A cable chain under a robot arm needs a fixed starting point between two gearbox plates. The datum is the middle of the surface that the chain's end bracket rests on; x runs rearward, y to the far side, z up.

- The plates' inner faces are at y = ±50.8.
- Two aluminium rods, 7.94 mm across, run from plate to plate at x = ±6.3, z = −12.5. They can carry the part.
- The bracket's 3.4 mm holes are at x = −6.7, y = ±13.
- A 6 mm cable passes at y = 36, z = 7.5, along x. It must be held here so that tugs don't travel on, and must go in without unplugging.
- Chain pull 10 N; allow 30 N for snatches.
- Rails end at x = −15.7; the returning chain passes at z = −41.
- Two a year, with no money for a mould.

With two rods already there, a block threaded on both cannot turn, and needs no screws of its own to the plates. It is 101 mm long and so fills the space between them with 0.3 mm of play at each end, which fixes it sideways without spacers.

The section is 26.6 × 19.5 mm. It stays 2.4 mm behind the rails and well above the returning chain. The rod holes are 8.34 mm, loose enough for a printed bore.

The bracket's screws go into M3 brass inserts, melted into holes 6.5 mm deep. Both lie almost straight above the front rod, and 1.8 mm of nylon remains between these holes and the rod's.

The cable's clip grows out of the same block. It has a 6 mm seat with a 4.8 mm mouth on top, 10 mm long, so the cable snaps in from above. But the seat is as wide as the cable and doesn't squeeze it, so alone it would let a tug slide the cable through and travel on. Two cable ties, 2.5 mm wide, are therefore fitted once the cable is in: pulled tight round it, one against each end of the clip, they stop a tug either way at the block. Block, bores and clip in one piece suit powder printing in PA12 at two a year.

CAD program (CadQuery, mm):

```python
"""Chain anchor. Its top, z = 0, carries the chain's fixed bracket; a clip beside it seats the tool cable, and a cable tie at each end of the clip stops it from sliding."""

import cadquery as cq

PRINT_PLAY = 0.3
OUTER = 101.6
DRUM_X = 736.5
ROD_D = 7.938
RAIL_Z = -98.4
LINK_H = 15
CHAIN_R, CHAIN_START = 28, 652
BRACKET_SCREW = (27, 13)
ANCHOR_MARGIN, INSERT_L = 7, 5
ANCHOR_CLIP = (10, 11)  # where the tool cable snaps in: length, width
TOOL_CABLE_D = 6
TOOL_BEND = 3 * TOOL_CABLE_D
SNAP = 0.8
ANCHOR_RODS = [(-57.1, -90.4), (-44.5, -90.4)]
PLATE_Y = OUTER / 2
UPPER_RUN = RAIL_Z + CHAIN_R
ANCHOR_TOP = UPPER_RUN - LINK_H / 2
ANCHOR_X = DRUM_X + (ANCHOR_RODS[0][0] + ANCHOR_RODS[1][0]) / 2


def snap_seat(d):
    """A seat that a cable is pushed into from +y, through a narrower mouth."""
    return (
        cq.Sketch()
        .circle(d / 2)
        .push([(0, TOOL_CABLE_D / 2)])
        .rect(SNAP * d, TOOL_CABLE_D)
        .reset()
        .clean()
    )


rods = [(DRUM_X + x - ANCHOR_X, z - ANCHOR_TOP) for x, z in ANCHOR_RODS]
width, height = 2 * (rods[1][0] + ANCHOR_MARGIN), ANCHOR_MARGIN - rods[1][1]
rod_holes = cq.Workplane("XZ").pushPoints(rods).circle(ROD_D / 2 + 0.2).extrude(PLATE_Y, both=True)
body = (
    cq.Workplane("XZ")
    .center(0, -height / 2)
    .rect(width, height)
    .extrude(PLATE_Y - PRINT_PLAY, both=True)
    .edges("|Y and <Z")
    .fillet(ANCHOR_MARGIN)
    .cut(rod_holes)
)

clip_h = (LINK_H + TOOL_CABLE_D) / 2
seat = (
    cq.Workplane("YZ", origin=(0, 2 * TOOL_BEND, LINK_H / 2))
    .placeSketch(snap_seat(TOOL_CABLE_D))
    .extrude(ANCHOR_CLIP[0], both=True)
)
clip = (
    cq.Workplane("XY", origin=(0, 2 * TOOL_BEND, 0))
    .box(ANCHOR_CLIP[0], ANCHOR_CLIP[1], clip_h, centered=(True, True, False))
    .cut(seat)
)

screws = [(CHAIN_START + BRACKET_SCREW[0] - ANCHOR_X, side * BRACKET_SCREW[1]) for side in (1, -1)]
screw_holes = cq.Workplane("XY").pushPoints(screws).circle(4 / 2).extrude(-(INSERT_L + 1.5))

result = body.union(clip).cut(screw_holes)
```
